- Bare contact on a robotic mower's flank, touched by a sprung finger of the charging dock. 60,000 a year, two per mower.
- Datum: the axis of a 2.9 mm screw, on the level ledge that carries the part.
- A 2.4 mm peg stands on the ledge, 6.5 mm along the mower and 1 mm outward from the screw.
- The finger touches a vertical face 15 to 16 mm outward, 10 to 35 mm below the ledge. It presses inward with 5 N and may miss by 8 mm either way lengthwise.
- The skirt's wall behind leans from about 8.5 mm outward at the ledge to between 14.2 and 14.5 mm at 38 mm below it.
- The lead ends in a 4.8 × 0.8 mm push-on receptacle, fitted from above on the inward side.
- 1.5 A, in rain.

One stamped strip can be contact, bracket and terminal, with no joint between them to corrode. Phosphor bronze conducts, springs and stands rain without plating.

The receptacle sets the thickness at 0.8 mm. The strip is 20 mm wide, which covers the 8 mm docking error on both sides. It runs flat over the ledge, bends down at 15 mm and hangs to 38 mm. The inside radius of that bend is 2.4 mm, three times the thickness.

At its lowest contact point, 5 N would bend the leg by 0.8 mm or more. The wall stands 0.5 to 0.8 mm behind its foot and takes the rest of the push.

The inner end is folded up into a tab 4.8 mm wide and 7 mm long. The screw passes a 3.2 mm hole, and the peg in a 2.6 mm hole stops the strip from turning when the receptacle is pushed on.

The model, in build123d:

```python
"""Charging strip. Its screw hole is the origin; the heel is folded up into a tab for the lead."""

import math
from build123d import *

SMALL_CLEAR_D = 3.2
SKIRT_TOP = 150
STRIP_Y = 174
STRIP_SCREW_Y = 159
STRIP_Z = 112
STRIP_W = 20
STRIP_T = 0.8
STRIP_HEEL, STRIP_HEEL_R, STRIP_R = 4.8, 1.6, 2.4
STRIP_TAB, STRIP_TAB_Z = (4.8, 7), 4.2                      # DIN 46244 tab 4.8 x 0.8
STRIP_PEG = (6.5, 1)
STRIP_PEG_D = 2.4


def tan(degrees):
    return math.tan(math.radians(degrees))


def outline(corners, z=0, inset=0):
    """A closed outline through corners (x, y) or (x, y, radius), moved inward by inset."""
    points = [Vector(c[0], c[1], z) for c in corners]
    sense = math.copysign(1, sum(a.cross(b).Z for a, b in zip(points, points[1:] + points[:1])))
    bends = []
    for k, (corner, point) in enumerate(zip(corners, points)):
        into, out = (point - points[k - 1]).normalized(), (points[(k + 1) % len(points)] - point).normalized()
        turn = math.atan2(into.cross(out).Z, into.dot(out))
        point += Vector(-(into + out).Y, (into + out).X) * (sense * inset / (1 + into.dot(out)))
        r = max(corner[2] - inset * sense * math.copysign(1, turn), 0.4) if len(corner) > 2 else 0
        reach = r * abs(math.tan(turn / 2))
        bends.append((point - into * reach, point + (out - into).normalized() * (r / math.cos(turn / 2) - r), point + out * reach, r))
    edges = []
    for (start, middle, end, r), following in zip(bends, bends[1:] + bends[:1]):
        edges += [Edge.make_three_point_arc(start, middle, end)] if r else []
        edges.append(Edge.make_line(end, following[0]))
    return Wire(edges)


def turned(profile, at=(0, 0), arc=(0, 360)):
    """A solid of revolution about an upright axis, from (radius, height) points."""
    return Pos(*at) * Rot(0, 0, arc[0]) * Solid.revolve(Plane.XZ * Face(outline(profile)), arc[1] - arc[0], Axis.Z)


def taper(at, z0, z1, d, draft=0.5):
    """A round boss or hole, d across at z0, that narrows toward z1; a negative draft widens it."""
    return turned([(0, z0), (d / 2, z0), (d / 2 - abs(z1 - z0) * tan(draft), z1), (0, z1)], at)


def rod(at, z0, z1, d):
    return taper(at, z0, z1, d, 0)


def across(corners, y0=-260, y1=260, inset=0):
    """A side view (x, z) drawn out from y0 to y1."""
    return Solid.extrude(Pos(0, y0) * (Plane.XZ * Face(outline(corners, 0, inset))), (0, y1 - y0, 0))


def along(corners, x0, x1):
    """An end view (y, z) drawn out from x0 to x1."""
    return Solid.extrude(Pos(x0, 0) * (Plane.YZ * Face(outline(corners))), (x1 - x0, 0, 0))


def cut(shapes):
    add(shapes, mode=Mode.SUBTRACT)


reach, drop, r, t = STRIP_Y - STRIP_SCREW_Y, SKIRT_TOP - STRIP_Z, STRIP_R, STRIP_T
(width, length), back = STRIP_TAB, -STRIP_HEEL - t
with BuildPart() as strip:
    add(along([(back, STRIP_TAB_Z), (back, 0, STRIP_HEEL_R + t), (reach, 0, r), (reach, -drop), (reach + t, -drop), (reach + t, t, r + t), (-STRIP_HEEL, t, STRIP_HEEL_R),
               (-STRIP_HEEL, STRIP_TAB_Z)], -STRIP_W / 2, STRIP_W / 2))
    add(across([(-width / 2, STRIP_TAB_Z), (width / 2, STRIP_TAB_Z), (width / 2, STRIP_TAB_Z + length), (-width / 2, STRIP_TAB_Z + length)], back, -STRIP_HEEL))
    cut([rod((0, 0), 0, t, SMALL_CLEAR_D), rod(STRIP_PEG, 0, t, STRIP_PEG_D + 0.2)])

result = strip.part
```
